Design the roof of a quadcopter's central frame. The datum is the frame's centre, x to starboard and y forward.

Below it, eight tube clamps hold the four arms, centred at (±92.1, ±164.3) and (±144.2, ±211.1). Each has four M5 threads, ±10 mm along its arm and ±24 mm across; the arms run at 42° to x. Box rails below take M5 through bolts at (±159, 0), (±159, ±140) and (±75, ±247).

A battery case above is screwed down from above at (±36, ±215) and (±70, ±139), M5, with no access from below.

Hands must reach fuse and plugs underneath, between x = -65 and 130 and y = ±106. A gasketed lid will cover that opening, held by the battery case's four screws at (±70, ±139).

At full thrust each arm pushes 8.8 kN into the plate, in its plane, through its eight screws. Covers begin at y = ±264. Spray is normal; 60 a year.

The load lies in the plane, so a flat sheet is enough. I take 3 mm 6061-T6, laser cut. Each arm screw bears 8,800 / 8 = 1.1 kN, which is 73 MPa on a 5 mm screw in 3 mm of sheet.

The opening runs from x = -80 to 140 and y = ±118, with 10 mm corners. Beside it, at y = 0, 120 mm of width is left, or 109 mm after the two rail holes. The two arms on one side push 2 x 8.8 x sin 42° = 11.8 kN across that section, an average of 36 MPa. But the opening is off-centre: 90 mm of that width lies to port and only 30 mm to starboard, 24.5 mm at the rail hole. With the strips' middles at x = -125 and 155, the starboard one takes 11.8 x 125 / 280 = 5.3 kN, which is 72 MPa, well below the alloy's yield of 240 MPa. This is compression, so the strip must not buckle either: lying on its rail and bolted down every 140 mm, it stands about 4π² x 69,000 x 67.5 / 140² = 9.4 kN.

The outline follows the clamps: its slanted corners pass 8.5 mm outside the last screws, and the ends stop at y = ±257, clear of the covers.

Clamp and rail holes are 5.5 mm. The eight battery points are 6.4 mm holes for self-clinching M5 nuts, pressed in from below, because nobody can hold a nut there later. The sheet is anodised.

CAD program (CadQuery, mm):

```python
"""Top plate."""

import math
import cadquery as cq

CLEAR = {3: 3.4, 4: 4.5, 5: 5.5, 6: 6.6, 8: 8.4}
SIDES = (1, -1)
DIAGONAL = 2310
MOTOR_XY = DIAGONAL / 2 / math.sqrt(2)
ARM_Z, ARM_ANGLE = 560, 42
CORNERS = [(1, 1), (-1, 1), (-1, -1), (1, -1)]
HEADINGS = [ARM_ANGLE, 180 - ARM_ANGLE, 180 + ARM_ANGLE, -ARM_ANGLE]
ARMS = [cq.Location((sx * MOTOR_XY, sy * MOTOR_XY, ARM_Z), (0, 0, 1), a) for (sx, sy), a in zip(CORNERS, HEADINGS)]
CLAMP_HOLES = [(x, y) for x in (-10, 10) for y in (-24, 24)]
ROOT_CLAMPS = (-975, -905)
PLATE_T = 3
FRAME_X, FRAME_Y = 170, 257
FRAME_CORNER = [(FRAME_X, 166), (188, 190), (128, FRAME_Y)]
RAIL_W = 20
SIDE_RAIL_X = FRAME_X - 11
SIDE_RAIL_BOLTS = (-140, 0, 140)
END_RAIL_Y = FRAME_Y - RAIL_W / 2
END_RAIL_BOLTS = (-75, 75)
RAIL_BOLTS = [(s * SIDE_RAIL_X, y) for s in SIDES for y in SIDE_RAIL_BOLTS] + [(x, s * END_RAIL_Y) for s in SIDES for x in END_RAIL_BOLTS]
BAY_WINDOW = (-80, 140, 118)
RUNNER_BOLT = 36
RUNNER_Y = 215
BAY_LID_SCREWS = [(x * 70, y * 139) for x, y in CORNERS]
RUNNER_SCREWS = [(x * RUNNER_BOLT, y * RUNNER_Y) for x, y in CORNERS]
TUB_SCREWS = RUNNER_SCREWS + BAY_LID_SCREWS


def mirrored(half):
    return [*half, *((-x, y) for x, y in reversed(half))]


def on_arms(spots):
    return [(arm * cq.Location((x, y, 0))).toTuple()[0][:2] for arm in ARMS for x, y in spots]


ROOT_HOLES = [(at + x, y) for at in ROOT_CLAMPS for x, y in CLAMP_HOLES]
CLINCH = {4: (5.4, 7.9), 5: (6.4, 8.7)}  # hole and body of a self-clinching nut


def bay_window():
    left, right, half = BAY_WINDOW
    return (
        cq.Workplane("XY")
        .moveTo((left + right) / 2, 0)
        .rect(right - left, 2 * half)
        .extrude(PLATE_T)
        .edges("|Z")
        .fillet(10)
    )


result = (
    cq.Workplane("XY")
    .polyline(mirrored([(x, -y) for x, y in reversed(FRAME_CORNER)] + FRAME_CORNER))
    .close()
    .extrude(PLATE_T)
    .edges("|Z")
    .fillet(8)
    .cut(bay_window())
    .faces(">Z")
    .workplane(origin=(0, 0, PLATE_T))
    .pushPoints(on_arms(ROOT_HOLES) + RAIL_BOLTS)
    .hole(CLEAR[5])
    .faces(">Z")
    .workplane(origin=(0, 0, PLATE_T))
    .pushPoints(TUB_SCREWS)
    .hole(CLINCH[5][0])
)
```
